This is the white upper housing of a pool floor robot, and it carries everything above the debris tray. From the floor under the robot's centre (nose at −y), its rim lies at z = 57 mm on a soft band, with a 384 × 324 mm outline. It takes a cover along the top at (±53, −78, 133) and (±53, 78, 148), a sealed pod at (±58, ±40, 101), two latches at x = ±145.5, y = −1 and 15, z = 118, floats at (±105, −50 and 16, 107), and the handle's feet at z = 125, with screws at (±94.5, 58.6) and (±121.1, 77.8). The pod's pumps rise through the middle to z = 163, within x = ±42 and y = ±114. At nose and tail the band has a notch 53 mm wide, and the flange that carries it is set back there to 4.3 mm inside the outline. The filter's rim, topping out at z = 63, must not lift. A light guide ends under the nose, at y = −181 to −173, and must show through. Lifting puts 300 N on the handle. The owner refits the shell by feel. Sun, chlorine, 30,000 a year, largest press 500 t.

ASA keeps its white in the sun, and one injection moulding can carry all these seats. A large window under the cover lets the pumps through and brings the projected area down to about 870 cm². At 0.4 t/cm² that is some 350 t, within the press.

The wall is 3.5 mm, with inside corners rounded by half of that along the cover's dent, the handle's pockets and the roots of the pod's cups. The roots of bosses, ribs and cover seats, the floors of the cups, the steps over the light guide and the corners where the tabs at nose and tail meet the rim are drawn sharp, and need a radius of 0.5 mm before the mould is cut. At the tabs it may be no larger, as they have only 0.5 mm to spare on each side of their notch. Cover and handle sit in dents of the deck, and the pod hangs under four cups sunk into it, so their screws go through full wall. Latches and floats screw to bosses that hang from it.

At nose and tail a tab, 52 mm wide, reaches 17 mm below the rim. Its lower edge is bevelled inside, so the shell finds its place by feel. The tabs' sides lean 3°, so the mould halves close on a slope without rubbing.

Twelve ribs inside the wall end at z = 63.5 and hold the filter down with 0.5 mm of play. Over the light guide three bars, about 24 mm long and 2.7 mm wide in plan (4.1 mm along the sloping face), are thinned to 1 mm. They glow through the white and need no separate window or seal.

The part in build123d (millimetres):

```python
"""Shell. The spine is the cover along its top, and the tray is the dent in which that sits."""

import math
from functools import cache
from build123d import *

ENDS = SIDES = (-1, 1)  # nose and tail; left and right
PILOT = {2.2: 1.7, 2.9: 2.3, 3.5: 2.8, 4.2: 3.3}  # cored holes for thread-forming screws
BOSS_D = 7
CORNER_R = 1.75
COVE_SUNK = 0.2  # a fillet between sculpted faces starts so far inside each
WALL = 3.5
RIM_Z = 57  # the shell's lower edge
STATIONS = [
    ((0, -192), (0, -191, 65), (0, -171, 88), (0, -166, 93), 0),
    ((44, -191), (43, -190, 66), (35, -169, 88), (22, -163, 94), 0),
    ((82, -187), (81, -186, 70), (69, -169, 88), (39, -156, 98), 2),
    ((112, -177), (111, -176, 80), (98, -162, 94), (48, -144, 106), 5),
    ((135, -156), (134, -155, 94), (120, -142, 108), (53, -128, 116), 8),
    ((151, -122), (150, -121, 111), (133, -113, 122), (58, -105, 126), 10),
    ((159, -78), (157.5, -78, 123), (139, -74, 131), (64, -72, 135), 9),
    ((162, -25), (160.5, -25, 130), (142, -25, 136), (69, -25, 143), 9),
    ((162, 30), (160.5, 30, 134), (143, 30, 139), (70, 28, 146), 9),
    ((160, 78), (158, 78, 135), (142, 78, 139), (67, 76, 147), 7),
    ((156, 118), (154, 116, 131), (138, 112, 135), (61, 110, 143), 4),
    ((147, 148), (145, 143, 121), (131, 134, 128), (54, 132, 137), 2),
    ((128, 170), (126, 159, 110), (112, 147, 121), (44, 147, 129), 1),  # the tail, from here on
    ((90, 184), (89, 170, 104), (79, 156, 118), (30, 155, 125), 0),
    ((45, 190), (45, 176, 102), (42, 162, 118), (15, 158, 123), 0),
    ((0, 192), (0, 178, 102), (0, 164, 118), (0, 159, 123), 0),
]
CREASE_BLEND = 2
GLOW_Y, GLOW_BAR, GLOW_SKIN = (-183, -178, -173), (24.5, 2.7), 1  # three bars of thin wall, through which the light shows
TAB_W, TAB_LOW, TAB_R = 52, 40, 9  # the tabs at nose and tail, as thick as the wall
TAB_LEAN = 3  # of their sides, along which the halves of the mould shut on each other
TRAY_WINDOW = [(30, -154), (45, -112), (45, 112), (35, 146)]  # under the spine
SPINE_SEATS = [(x * 53, y, z) for x in SIDES for y, z in ((-78, 133), (78, 148))]
SPINE_GATE, GATE_WINDOW = (70.2, 15, 141.3), (3.2, 9, 5)  # where the spine is fed; width, length and draft of the window that clears its vestige
POD_SEATS, POD_SEAT_Z = [(x * 58, y * 40) for x in SIDES for y in ENDS], 101
FILTER_RIBS, RIB_PLAY = (3, 5, 6, 9, 11, 13), 0.5  # stations where a rib keeps the filter's rim from lifting, and its play
SPINE_GAP = 0.4
SPINE_SUNK = 6
HANDLE = [((81, 37, 136), (142, 77, 133)), ((77, 64, 148), (124, 104, 151)), ((71, 87, 161), (107, 124, 165)), ((65, 109, 174), (90, 141, 178)),
          ((56, 129, 187), (71, 156, 191)), ((46, 142, 197), (55, 165, 199)), ((31, 148, 204), (35, 170, 204)), ((0, 149, 205), (0, 171, 205))]
FOOT_Z = 125
FOOT_LENGTH = 0.8
FOOT_SCREWS = [(0.39, 0.27), (0.39, 0.75)]  # row and share of the width
SOLE_GATE, GATE_HOLE = (0.4, 0.5), 5  # where the underside is fed, and the hole in the shell's pocket that clears its vestige
FOOT_DRAIN = (0.39, 0.39)
LATCH_TOP = 118
LATCH_SCREW_X = 145.5
LATCH_SCREW_Y = 8
BASE_TOP = 55
AXLE_Y = 7
VENT_D = 4
FLOAT_X = (72, 138)
FLOAT_Z = (82, 116)
FLOAT_POSTS = (-50, 16)
FLOAT_SEAT = 107
FRAME_T = 3
FRAME_RIB = 5


def lean(height, degrees=1.0):
    """How far a drafted face moves over that height."""
    return abs(height) * math.tan(math.radians(degrees))


def peg(at, d, h, draft=0.6, way=(0, 0, 1)):
    """A boss or a core pin: d across at its start, narrowing over h along way (against it, if h is negative)."""
    plane = Plane(at, z_dir=Vector(way) * math.copysign(1, h))
    return Solid.make_cone(d / 2, d / 2 - lean(h, draft), abs(h), plane) if draft else Solid.make_cylinder(d / 2, abs(h), plane)


def outline(corners, r, z):
    """A level polygon with round corners."""
    wire = Wire.make_polygon([(p[0], p[1], z) for p in corners])
    return Face(wire).fillet_2d(r, wire.vertices()).outer_wire() if r > 0 else wire


def slab(w, l, r, z0, z1, at=(0, 0), draft=1.0):
    """A block, w x l with corner radius r at z0, that narrows toward z1."""
    def rectangle(less, z):
        return outline([(at[0] + a * (w / 2 - less), at[1] + b * (l / 2 - less)) for a, b in ((-1, -1), (1, -1), (1, 1), (-1, 1))], r and r - less, z)
    if not draft:
        return Solid.extrude(Face(rectangle(0, z0)), (0, 0, z1 - z0))
    return Solid.make_loft([rectangle(0, z0), rectangle(lean(z1 - z0, draft), z1)], ruled=True)


def across(profile, x0, x1):
    """A profile of (y, z) corners, drawn out along x."""
    return Solid.extrude(Face(Wire.make_polygon([(x0, y, z) for y, z in profile])), (x1 - x0, 0, 0))


def corners_of(part, inside=True, degrees=30):
    """The edges at which two faces of a body meet in an inside corner (or an outside one) of more than so many degrees."""
    first, found = {}, ShapeList()
    for face in part.faces():
        for edge in face.edges():
            if edge in first:
                at = edge.position_at(0.5)
                a, b = face.normal_at(at), first[edge].normal_at(at)
                if a.get_angle(b) > degrees and (a.cross(b).dot(edge.tangent_at(0.5)) < 0) == inside:
                    found.append(edge)
            first[edge] = face
    return found


def level(edges, *heights):
    """Those of the edges that lie at one of these heights."""
    return edges.filter_by(lambda e: any(all(abs(e.position_at(t).Z - z) < 0.01 for t in (0, 0.5, 1)) for z in heights))


def rounded(body, r, *heights):
    """The body with its edges at these heights rounded."""
    return body.fillet(r, level(body.edges(), *heights))


def sunk(room, body, r):
    """The room less a body that reaches into it, rounded where the two meet, which makes a moulding's inside corner. r = 0 leaves it sharp."""
    before = {*room.edges(), *body.edges()}
    room = room.cut(body).solid()
    return room.fillet(r, [e for e in corners_of(room, inside=False) if e not in before]) if r else room


def ring(half):
    """A closed outline, symmetric about x = 0, through the points of its right half from nose to tail."""
    half = [Vector(p) for p in half]
    ways = [Vector(half[1].X, 0, 0), Vector(-half[-2].X, 0, 0)]
    right = Edge.make_spline(half, ways, parameters=list(range(len(half))), scale=False)
    left = Edge.make_spline([Vector(-p.X, p.Y, p.Z) for p in half[::-1]], ways[::-1], parameters=list(range(len(half))), scale=False)
    return Wire([right, left])


def headings(half):
    """The way that such an outline runs at each of its points."""
    return [Vector(1, 0, 0), *(((b - p).normalized() + (p - a).normalized()).normalized() for a, p, b in zip(half, half[1:], half[2:])), Vector(-1, 0, 0)]


def inset(half, by, z):
    """Those points in plan, moved inward (by one size, or one for each), at height z."""
    flat = [Vector(p[0], p[1], z) for p in half]
    return [p + Vector(-t.Y, t.X, 0) * d for p, t, d in zip(flat, headings(flat), by if isinstance(by, list) else [by] * len(flat))]


RIM, SEAM = [s[0] for s in STATIONS], [s[3] for s in STATIONS]
TIP_Y = RIM[-1][1]


def spine_prism(by, draft=1.0):
    """The spine's outline, moved inward, from below the deck to above the crown; a positive draft narrows it upward."""
    tilt = math.tan(math.radians(draft))
    return Solid.make_loft([ring(inset(SEAM, [by + (z - p[2]) * tilt for p in SEAM], z)) for z in (70, 190)], ruled=True)


@cache
def hull(wall=0.0):
    """The shell's outer body: skirt, side wall, facet and scoop. With wall: the room inside it. Its middle, under the spine, is cut away later."""
    crease, brow, seam = ([Vector(s[k]) for s in STATIONS] for k in (1, 2, 3))
    scoop = [[b + (e - b) * t - Vector(0, 0, 4 * s[4] * t * (1 - t)) for b, e, s in zip(brow, seam, STATIONS)] for t in (0.25, 0.5, 0.75)]
    rings = [inset(RIM, -0.35, TAB_LOW - 2 - wall), inset(RIM, 0, RIM_Z + 1), crease, brow, *scoop, seam]
    if wall:
        moved = [inset(RIM, wall - 0.35, TAB_LOW - 2 - wall), inset(RIM, wall, RIM_Z + 1)]
        for k in range(2, len(rings)):
            moved.append([])
            for i, (p, t) in enumerate(zip(rings[k], headings(rings[k]))):
                before, after = (t.cross(rings[j + 1][i] - rings[j][i]).normalized() for j in (k - 1, min(k, len(rings) - 2)))
                moved[k].append(p - (before + after) * (wall / (1 + before.dot(after))))
        rings = moved
    strips, start = [rings[:2]], rings[1]
    for k in (2, 3):
        a, b = ([p + (q - p).normalized() * min(CREASE_BLEND, 0.4 * (q - p).length) for p, q in zip(rings[k], rings[j])] for j in (k - 1, k + 1))
        strips += [[start, a], [a, [(p + q * 2 + r) / 4 for p, q, r in zip(a, rings[k], b)], b]]
        start = b
    past = [p + (p - q).normalized() * 2 for p, q in zip(rings[-1], rings[-2])]
    top = inset([(x * 0.5, y * 0.8) for x, y, _ in SEAM], 0, 185 - wall)
    strips += [[start, *rings[4:-1], past], [past, top]]
    faces = [f for strip in strips for f in Shell.make_loft([ring(r) for r in strip], ruled=len(strip) == 2).faces()]
    return Solid(Shell([*faces, Face(ring(rings[0])), Face(ring(top))])).fix()


def under_seam(drop):
    """All that lies lower than the seam between spine and shell, less drop."""
    side = [Vector(-200, SEAM[k][1], SEAM[k][2] - drop) for k in (0, 3, 5, 6, 7, 8, 9, 10, 11, 12)]
    a, b = side[0] + Vector(0, -14, -8), side[-1] + Vector(0, 24, -14)
    corners = [b, Vector(-200, 260, b.Z), Vector(-200, 260, 20), Vector(-200, -260, 20), Vector(-200, -260, a.Z), a]
    return Solid.extrude(Face(Wire([Edge.make_spline([a, *side, b]), *(Edge.make_line(p, q) for p, q in zip(corners, corners[1:]))])), (400, 0, 0))


def along(rows, t):
    """A point on the smooth curve through rows of points; t counts the rows."""
    k = min(int(t), len(rows) - 2)
    a, b, u = rows[k], rows[k + 1], t - k
    p, q = (b - rows[k - 1]) / 2 if k else b - a, (rows[k + 2] - a) / 2 if k + 2 < len(rows) else b - a
    return a * ((1 + 2 * u) * (1 - u) ** 2) + p * (u * (1 - u) ** 2) + b * (u * u * (3 - 2 * u)) + q * (u * u * (u - 1))


def on_handle(t, share, side=1):
    """A point of the handle's seam face. t runs from 0 at one foot to 14 at the other, share from the front edge (0) to the rear (1)."""
    front, rear = (along([Vector(row[k]) for row in HANDLE] + [Vector(-row[k][0], *row[k][1:]) for row in HANDLE[-2::-1]], t) for k in (0, 1))
    p = front + (rear - front) * share
    return Vector(side * p.X, p.Y, p.Z)


def foot(side, by, z0, z1):
    """The outline of a handle's foot, moved outward, as a block that widens upward."""
    corners = [on_handle(t, share, side) for t, share in ((0, 0), (0, 1), (FOOT_LENGTH, 1), (FOOT_LENGTH, 0))][::side]
    corners = [Vector(p.X, p.Y) for p in corners]
    outward = [(q - p).normalized().cross(Vector(0, 0, 1)) for p, q in zip(corners, corners[1:] + corners[:1])]
    def at(more, z):
        return outline([tuple(p + (m + n) * (more / (1 + m.dot(n)))) for p, m, n in zip(corners, outward[-1:] + outward, outward)], max(3 + more, 1.5), z)
    return Solid.make_loft([at(by, z0), at(by + lean(z1 - z0), z1)], ruled=True)


def shell_dents(wall=0.0):
    """What is sunk into the shell from above: the spine's tray, the pod's four cups and the pockets of the handle's feet. With wall: the bodies round them."""
    tray = spine_prism(-SPINE_GAP - wall * 0.85, -1).cut(under_seam(SPINE_SUNK + wall)).solid()
    if not wall:
        tray = tray.cut(tray_cove(lean(SPINE_SUNK) - SPINE_GAP, under_seam(SPINE_SUNK), -1, 1)).solid()
    tray = tray.cut(*(peg((x, y, z - wall), 12 - 2 * wall * 0.8, -30, -1) for x, y, z in SPINE_SEATS))
    cups = [peg((x, y, POD_SEAT_Z + WALL - wall), 9 + 2 * wall * 0.8, 50, -0.75) for x, y in POD_SEATS]
    return [tray, *cups, *(rounded(foot(side, 0.5 + wall, FOOT_Z - wall, 150), CORNER_R + wall, FOOT_Z - wall) for side in SIDES)]


def top_of(body, x, y, more, end=max):
    """The point of a body's top (or, with min, its bottom) over a place, raised by so much."""
    return Vector(x, y, end(p.Z for p, _ in body.find_intersection_points(Axis((x, y, 0), (0, 0, 1)))) + more)


def cove(loop, corner, on_face, behind, leg):
    """A fillet between an upright wall and a sculpted face, from points all round: in the corner, on the face and in the material behind.
    It runs so far up the wall (down, if negative); loop draws a closed line through such points."""
    on_wall = [p + Vector(0, 0, leg) for p in corner]
    middle = [(a + 2 * p + b) / 4 for a, p, b in zip(on_wall, corner, on_face)]
    strips = [[on_wall, middle, on_face], [on_face, behind], [behind, on_wall]]
    return Solid(Shell([f for strip in strips for f in Shell.make_loft([loop(points) for points in strip], ruled=len(strip) == 2).faces()])).fix()


def tray_cove(by, body, outward, upward):
    """The fillet between a wall on the spine's outline, moved inward by so much, and that body's top.
    It lies outside (1) or inside (-1) the wall, and over (1) or under (-1) the face."""
    wall = ring(inset(SEAM, by + outward * COVE_SUNK, 0)).edges().sort_by(Axis.X)[-1]
    path, leg = [wall.geom_adaptor().Value(k / 3).Coord() for k in range(3 * len(SEAM) - 2)], CORNER_R + COVE_SUNK
    on_face, beyond = ([top_of(body, p.X, p.Y, -upward * COVE_SUNK) for p in inset(path, -outward * k * leg, 0)] for k in (1, 2))
    corner = [2 * a - b for a, b in zip(on_face, beyond)]
    behind = [p + Vector(0, 0, q.Z - upward * CORNER_R) for p, q in zip(inset(path, outward * CORNER_R / 2, 0), corner)]
    return cove(ring, corner, on_face, behind, upward * leg)


def pocket_cove(pocket):
    """The body round the right foot's pocket, with its fillet to the deck."""
    deck = Face.make_surface_from_array_of_points([[top_of(hull(WALL), x, y, COVE_SUNK) for x in range(71, 150, 6)] for y in range(30, 111, 20)], tol=0.02)
    return foot(1, 0.5 + WALL + 1.3 * CORNER_R, FOOT_Z - 2 * WALL, 150).cut(sunk(Solid.extrude(deck, (0, 0, -30)), pocket, CORNER_R)).solid()


@cache
def shell_room(wall):
    """What lies inside the shell; at its full wall, with its inside corners rounded."""
    tray, *cups, left, right = shell_dents(wall)
    room = hull(wall).cut(tray)
    if wall < WALL:
        return room.cut(*cups, left, right)
    for cup in cups:
        room = sunk(room, cup, CORNER_R)
    right = pocket_cove(right)
    return room.cut(tray_cove(-SPINE_GAP - wall * 0.85, hull(wall), 1, -1)).cut(right, right.mirror(Plane.YZ))


FLOAT_POST_X = sum(FLOAT_X) / 2
FLOAT_SCREWS = [(side * FLOAT_POST_X, y) for side in SIDES for y in FLOAT_POSTS]
LATCH_SCREWS = [(side * LATCH_SCREW_X, AXLE_Y + k * LATCH_SCREW_Y) for side in SIDES for k in ENDS]
HANDLE_SCREWS = [on_handle(t, share, side) for side in SIDES for t, share in FOOT_SCREWS]
HANDLE_DRAINS = [on_handle(*FOOT_DRAIN, side) for side in SIDES]
FRAME_TOP = BASE_TOP + FRAME_T


def wall_ribs(stations, width, length, z0, z1, draft):
    """Ribs that stand square to the rim at those stations, on both sides."""
    middles = inset(RIM, length / 2, 0)
    ribs = [slab(width, length, 0, z0, z1, draft=draft).moved(Location(p, (0, 0, math.degrees(math.atan2(t.Y, t.X)))))
            for k, (p, t) in enumerate(zip(middles, headings(middles))) if k in stations]
    return ribs + [rib.mirror(Plane.YZ) for rib in ribs]


def glow_steps():
    """The stepped recess behind the nose's three bars, open toward the light guide's fingers."""
    crease, brow = (Vector(p) for p in STATIONS[0][1:3])
    slope, (width, high) = (brow.Z - crease.Z) / (brow.Y - crease.Y), GLOW_BAR
    corners = []
    for y in GLOW_Y:
        front, back = ((edge, crease.Z + slope * (edge - crease.Y) - GLOW_SKIN * math.hypot(1, slope)) for edge in (y - high / 2, y + high / 2))
        corners += [(front[0] - 0.1, corners[-1][1] if corners else crease.Z), front, back]
    corners.append((corners[-1][0] + 0.3, crease.Z))
    return across(corners, -width, width) & slab(width, 400, 0, crease.Z, brow.Z)


def gate_window():
    """Cored from below through the edge of the tray's floor."""
    (x, y, z), (width, length, draft) = SPINE_GATE, GATE_WINDOW
    return slab(width, length, 0, z - 5.5, z + 1.3, (x, y), draft)


def tab_outline(less=0.0):
    """A tab seen from its end, moved inward by so much; y is its height, and it runs on above the rim."""
    with BuildSketch(mode=Mode.PRIVATE) as tab:
        Polygon(*((side * (TAB_W / 2 - less + math.tan(math.radians(TAB_LEAN)) * (z - RIM_Z)), z)
                  for side, z in ((-1, TAB_LOW + less), (1, TAB_LOW + less), (1, RIM_Z + 5), (-1, RIM_Z + 5))), align=None)
        fillet(tab.vertices().group_by(Axis.Y)[0], TAB_R - less)
    return tab.sketch


with BuildPart() as inside:  # bosses and ribs
    add([peg((x, y, LATCH_TOP), BOSS_D, 30, -0.6) for x, y in LATCH_SCREWS])
    add([peg((x, y, FLOAT_SEAT), BOSS_D - 0.5, 35, -0.6) for x, y in FLOAT_SCREWS])
    add([slab(1.4, 20, 0, FLOAT_Z[1], 142, at, -0.6) for at in FLOAT_SCREWS])
    add(wall_ribs(FILTER_RIBS, 1.2, 12, FRAME_TOP + FRAME_RIB + RIB_PLAY, 140, -0.55))
    add(hull(WALL / 2), mode=Mode.INTERSECT)
with BuildPart() as shell:
    add(hull())
    for dent in shell_dents():
        add(dent, mode=Mode.SUBTRACT)
    add(shell_room(WALL), mode=Mode.SUBTRACT)
    add(inside.part)
    add([glow_steps(), gate_window()], mode=Mode.SUBTRACT)
    # The skirt is cut back to the rim, but for a tab at each end
    with BuildSketch(Plane.XZ) as below:
        with Locations((0, RIM_Z - 20)):
            Rectangle(400, 40)
        add(tab_outline(), mode=Mode.SUBTRACT)
    extrude(below.sketch, amount=200, both=True, mode=Mode.SUBTRACT)
    lead_in = [(TIP_Y - WALL - 1, TAB_LOW + 6), (TIP_Y - WALL / 2, TAB_LOW - 1), (TIP_Y - WALL - 1, TAB_LOW - 1)]
    add([across([(end * y, z) for y, z in lead_in], -TAB_W, TAB_W) for end in ENDS], mode=Mode.SUBTRACT)
    with BuildSketch(Plane.XY.offset(RIM_Z + 10)) as window:
        Polygon(*TRAY_WINDOW, *((-x, y) for x, y in TRAY_WINDOW[::-1]), align=None)
        fillet(window.vertices(), 8)
    extrude(window.sketch, amount=100, mode=Mode.SUBTRACT)
    holes = [peg((x, y, z + 1), 3.3, -WALL - 2, 0) for x, y, z in SPINE_SEATS]
    holes += [peg((x, y, POD_SEAT_Z - 1), 3.9, WALL + 2, 0) for x, y in POD_SEATS]
    holes += [peg((p.X, p.Y, FOOT_Z + 1), d, -WALL - 2, 0) for places, d in ((HANDLE_SCREWS, 4.6), (HANDLE_DRAINS, VENT_D + 1), ([on_handle(*SOLE_GATE)], GATE_HOLE))
              for p in places]
    holes += [peg((x, y, LATCH_TOP), PILOT[2.9] + 0.1, 15, 0.5) for x, y in LATCH_SCREWS]
    holes += [peg((x, y, FLOAT_SEAT), PILOT[2.9] + 0.1, 17 if y < 0 else 23, 0.5) for x, y in FLOAT_SCREWS]
    add(holes, mode=Mode.SUBTRACT)

result = shell.part
```
